A robot vacuum's main roller has a rigid plastic core, and I want its sweeping skin from you. The core is 134 long and tapers from 18 mm at the driven end to 14.5 at the other.

Three bought strip brushes go on the same roller, 120° apart. Each has a backing 2.4 wide, 2 deep and 130 long, and bristles that reach 18 mm from the axis. You hold them and put something between them that wipes hard floors.

The axis runs 18 mm above the floor, under a hood of 19.5 radius. Roller and hood sit in a deck that floats, 2 mm down and 3.4 up at the roller, and its weight presses the roller on the floor. Speed is 1,200 rpm; torque is 0.05 N m, and 0.2 when something jams. Expect grit, hair, damp crumbs and carpet edges. One goes into each robot, 50,000 a year.

Bristles reach into carpet, but a hard floor needs a soft edge that touches along its whole length. So three rubber blades stand between the strips. They reach 18 mm, level with the bristles, and clear the hood by 1.5.

Each blade thins from 2.3 mm at the body to 1 at the tip, so it bends near the tip. In a jam one blade takes 0.2 / 0.018 = 11 N; over 132 mm of length its root sees 0.7 MPa.

The strips sit in open channels, 2.4 wide and 2 deep, with side walls of 1.3. The channels' straight sides only place them; glue holds them in. The sleeve is glued to the core too, as its smooth bore has no key to carry the torque. The body is 21 across. Its bore follows the core's taper, so the wall grows from 1.5 to about 3.2 mm, and the mould's core draws out along the axis. EPDM stands wear and damp. The sleeve stops 1 mm short of each end of the core.

The model, in CadQuery:

```python
"""Roller sleeve."""

import math
import cadquery as cq

ROLLER_D = 36
ROLLER_L = 134


def roller_cone():
    """The roller's core, from its driven end along +z."""
    return cq.Workplane(obj=cq.Solid.makeCone(9, 9 - ROLLER_L * math.tan(math.radians(0.75)), ROLLER_L))


length = ROLLER_L - 2
base = cq.Workplane("XY", origin=(0, 0, 1))

blade = (
    base.polyline([(9, -1.3), (ROLLER_D / 2, -0.5), (ROLLER_D / 2 - 0.05, 0.5), (9, 1.3)])
    .close()
    .extrude(length)
)
ribs = base.polarArray(10.75, 60, 360, 3).rect(3.5, 5).extrude(length)
grooves = base.polarArray(11.75, 60, 360, 3).rect(2.5, 2.4).extrude(length)

sleeve = base.circle(21 / 2).extrude(length)
for k in range(3):
    sleeve = sleeve.union(blade.rotate((0, 0, 0), (0, 0, 1), 120 * k))
sleeve = sleeve.union(ribs).cut(grooves).cut(roller_cone())

result = sleeve
```
